A 35.6 mm round display is stuck to a frame at its front by a narrow band near the rim, 33 to 35.6 mm across. Behind it lies the flat floor of a plastic carrier. Design the piece between them that keeps the display pressed forward for the life of the product.

- Distance from display to floor: 1.3 mm nominal.
- The floor is open to 33 mm diameter; outside that a step rises to 0.3 mm behind the display.
- A finger on the screen may push the display back onto that step, and it must return.
- The display's rear is a thin backlight, which point loads would mark.
- The piece must stay on the carrier while the carrier is turned over and fitted.
- Air to 60 °C, plus sun.
- Quantity: 20,000 a year.

A soft pad suits a thin backlight better than moulded spring fingers, which would press at points. I use polyurethane foam with adhesive on one side, die cut from sheet.

The foam is 2 mm thick and closes to 1.3 mm, a squeeze of 35%. If a finger pushes the display back by 0.3 mm onto the step, the foam goes to 1.0 mm, half its free height, and still has room to recover.

It is a ring of 32 mm outside and 25 mm inside. The outside clears the step by 0.5 mm. The open middle leaves π/4 × (32² - 25²) = 313 mm² instead of 804, so the push on the display is well under half that of a full disc. It also falls near the rim, close to the band that supports the glass.

The part in CadQuery (millimetres):

```python
"""Display cushion."""

import cadquery as cq

CUSHION_D = 32
CUSHION_BORE = 25
CUSHION_T = 2

result = (
    cq.Workplane("XY")
    .circle(CUSHION_D / 2)
    .circle(CUSHION_BORE / 2)
    .extrude(CUSHION_T)
)
```
